- Fixed foot of a small robot arm. It carries the slewing bearing, a slip ring and the arm's connector.
- Datum: the vehicle deck's top face, on the turning axis.
- Deck: six M5 screws from below on a 120 mm circle, the first on +x; 45 mm central opening.
- Bearing inner ring: bore 50, outside 55.6, width 8, underside at +7.
- Above the ring a post clamps it, with a 25 mm spigot and four M4 screws from below on a 33 mm circle, the first at 45°.
- Slip ring: 22 mm across, foot at +5, two M2 screws from below at y ±8.5. Its leads fold away under it.
- Micro-D connector: back of flange at −22.7, flange 37.7 × 7.9 with its long side along x, two M2 screws 32.13 apart. Behind the flange its body, 27.9 × 6.9, and solder cups reach 7.2 up.
- Turning parts start at +4.5 within 41 mm of the axis, and at +6.5 beyond.
- A key and 8.5 mm screw heads must pass at (36, −36), (32, 31), (−37, 11), (−32, −31).
- Load: 39 N m tilting, 18 N m turning. Dry dust.
- Two a year.

Nearly everything here is round about one axis, so I turn it from a 6061 slug and mill most of the rest from below. Near the axis only 4.5 mm is free under the turning parts, so the flange is 4 mm thick and 136 mm across. That is thin for an M5 thread, so the six holes are 6.4 mm, for pressed-in nuts. The tilting load puts 4 × 39 / (6 × 0.12) = 217 N on the worst screw. Between the screws the rim is scalloped to a 96 mm waist to save weight.

The bearing sits against a 54 mm shoulder, which touches only the inner ring. The seat ends 0.2 mm below the ring's top, so the post clamps the ring and not the flange.

Below the deck a 40 × 12 mm boss carries the connector. A 28.5 × 8 mm pocket runs up through it to the slip ring and holds the folded leads.

CAD program (CadQuery, mm):

```python
"""Deck flange. The deck's top face is at z = 30, so heights here are 30 more than in the brief."""

import cadquery as cq

PITCH = {2: 0.4, 2.5: 0.45, 3: 0.5, 4: 0.7, 5: 0.8}  # ISO 261 coarse
CLEAR = {2: 2.2, 2.5: 2.9, 3: 3.4, 4: 4.5, 5: 5.5}  # ISO 273
CLINCH = {2.5: (4.2, 6.3, 1.5), 5: (6.4, 8.7, 2)}  # self-clinching nuts: hole, outside, height
NIP = 0.2  # a clamped ring stands so far proud of its seat; it may be 0.12 narrower than its name
LEAD_IN, EDGE = 0.5, 0.3
PLUG_BACK_R = 2.8
DECK_MICRO_D_SCREWS = 32.13  # MIL-DTL-83513, 37 ways: between the screws
FLANGE_Z, FLANGE_D, FLANGE_T, MOUNT_PCD = 30, 136, 4, 120  # on the vehicle's deck: six M5 from inside, into clinch nuts
FLANGE_WAIST, FLANGE_SCALLOP = 96, 25  # between the nuts
SLEW, SLEW_Z = (50, 66, 8), FLANGE_Z + 7  # four-point bearing
SLEW_TOP = SLEW_Z + SLEW[2]
SLEW_SHOULDER = 54
POST_BORE = 25
POST_PCD = 33
PLUG_BOSS, PLUG_Z, PLUG_BACK = (40, 12), 7.3, (28.5, 8)  # carries the base connector through the deck; the slip ring's leads fold away inside it
STATOR_Z = FLANGE_Z + 5
STATOR_SCREWS = [(0, -8.5), (0, 8.5)]
PILLARS = [(36, -36), (32, 31), (-37, 11), (-32, -31)]
HEAD_ROOM = 9.5


def tap_runout(d):
    return 1.5 * PITCH[d] + 0.2


FLANGE_TOP = FLANGE_Z + FLANGE_T

deck_plane = cq.Workplane("XY", origin=(0, 0, FLANGE_Z))
plug_plane = cq.Workplane("XY", origin=(0, 0, PLUG_Z))

# Flange, bearing shoulder and bearing seat
flange = (
    cq.Workplane("XY", origin=(0, 0, FLANGE_Z))
    .circle(FLANGE_D / 2)
    .extrude(FLANGE_T)
    .edges("%CIRCLE")
    .chamfer(LEAD_IN)
    .faces(">Z")
    .workplane()
    .circle(SLEW_SHOULDER / 2)
    .extrude(SLEW_Z - FLANGE_TOP)
    .faces(">Z")
    .edges()
    .chamfer(EDGE)
    .faces(">Z")
    .workplane()
    .circle(SLEW[0] / 2)
    .extrude(SLEW_TOP - NIP - SLEW_Z)
    .faces(">Z")
    .workplane()
    .hole(POST_BORE, SLEW_TOP - NIP - STATOR_Z)
    .faces(">Z")
    .edges()
    .chamfer(LEAD_IN)
)

# Plug boss and the pocket through it
plug_boss = (
    cq.Workplane("XY", origin=(0, 0, PLUG_Z))
    .rect(*PLUG_BOSS)
    .extrude(FLANGE_Z - PLUG_Z)
    .edges("|Z")
    .fillet(2)
)
plug_back = (
    cq.Workplane("XY", origin=(0, 0, PLUG_Z))
    .rect(*PLUG_BACK)
    .extrude(STATOR_Z - PLUG_Z)
    .edges("|Z")
    .fillet(PLUG_BACK_R)
)
flange = flange.union(plug_boss).cut(plug_back)

# Scallops, then the holes from the deck's face
flange = (
    flange.copyWorkplane(deck_plane)
    .polarArray(FLANGE_WAIST / 2 + FLANGE_SCALLOP, 30, 360, 6)
    .circle(FLANGE_SCALLOP)
    .cutBlind(FLANGE_T)
    .polarArray(MOUNT_PCD / 2, 0, 360, 6)
    .circle(CLINCH[5][0] / 2)
    .cutBlind(FLANGE_T)
    .pushPoints(PILLARS)
    .circle(HEAD_ROOM / 2)
    .cutBlind(FLANGE_T)
    .polarArray(POST_PCD / 2, 45, 360, 4)
    .circle(CLEAR[4] / 2)
    .cutBlind(SLEW_TOP - FLANGE_Z)
    .pushPoints(STATOR_SCREWS)
    .circle(CLEAR[2] / 2)
    .cutBlind(STATOR_Z - FLANGE_Z)
)

# Tapped holes for the connector: thread, then tapping drill
plug_screws = [(DECK_MICRO_D_SCREWS / 2, 0), (-DECK_MICRO_D_SCREWS / 2, 0)]
flange = (
    flange.copyWorkplane(plug_plane)
    .pushPoints(plug_screws)
    .circle(2 / 2)
    .cutBlind(5)
    .pushPoints(plug_screws)
    .circle((2 - PITCH[2]) / 2)
    .cutBlind(5 + tap_runout(2))
)

result = flange
```
